Design the outer face of a belt guard on a welding positioner. A band will be welded round its edge and must slip over the guard's back plate when the guard is closed.

Lengths run from the large pulley's axis toward the motor. The back plate has straight sides and round ends of 100 mm radius, centred at 8 and 185 mm. The belt turns at 82 mm radius round 0 and at 30 mm round the motor shaft, which can move from 170 to 195 mm. Two posts with M6 threads stand at 92.5 mm, 82 mm to either side, and this part rests on their ends.

Outside the posts' ends there are only 8 mm to a fixed side plate, and the M6 button heads are 3.3 mm high. Spatter and knocks occur. We make 60 machines a year.

With 8 mm to the side plate, the face has to be flat and thin. A 2 mm sheet with 3.3 mm screw heads uses 5.3 mm and leaves 2.7 mm. DC01, laser cut, welds well to the band.

The outline repeats the back plate, 0.3 mm larger all round, so that a band on this edge slides over the plate without play enough to rattle. That makes 377.6 × 200.6 mm. At the large pulley the edge stands 92.3 mm from the axis, 10 mm beyond the belt; at the motor end there is far more room.

Two 6.6 mm holes take the M6 screws, one on each post. They lie 4 mm from the middle of the outline, toward the large pulley, so the guard goes on only one way round.

The part in FreeCAD (millimetres):

```python
"""Belt cover."""

import FreeCAD as App
import Part
from FreeCAD import Vector

BELT_CENTRES = 185
MOTOR_PLATE_R = 100
BELT_GUARD_FROM = 8
GUARD_T = 2
BAND_PLAY = 0.3
POST_OFFSET = 82
CLEARANCE = {3: 3.4, 4: 4.5, 5: 5.5, 6: 6.6, 8: 9, 10: 11, 12: 13.5}
POSTS = [(BELT_CENTRES / 2, side * POST_OFFSET) for side in (-1, 1)]


def obround(radius):
    """The outline of the belt guard: the large pulley's axis at the origin, the motor along +x."""
    x0, x1 = BELT_GUARD_FROM, BELT_CENTRES
    a = Vector(x0, -radius, 0)
    b = Vector(x1, -radius, 0)
    c = Vector(x1, radius, 0)
    d = Vector(x0, radius, 0)
    outline = Part.Wire([
        Part.LineSegment(a, b).toShape(),
        Part.Arc(b, Vector(x1 + radius, 0, 0), c).toShape(),
        Part.LineSegment(c, d).toShape(),
        Part.Arc(d, Vector(x0 - radius, 0, 0), a).toShape(),
    ])
    return Part.Face(outline)


cover = obround(MOTOR_PLATE_R + BAND_PLAY).extrude(Vector(0, 0, GUARD_T))
for x, y in POSTS:
    cover = cover.cut(Part.makeCylinder(CLEARANCE[6] / 2, GUARD_T + 2, Vector(x, y, -1)))

result = cover
Part.show(result)
```
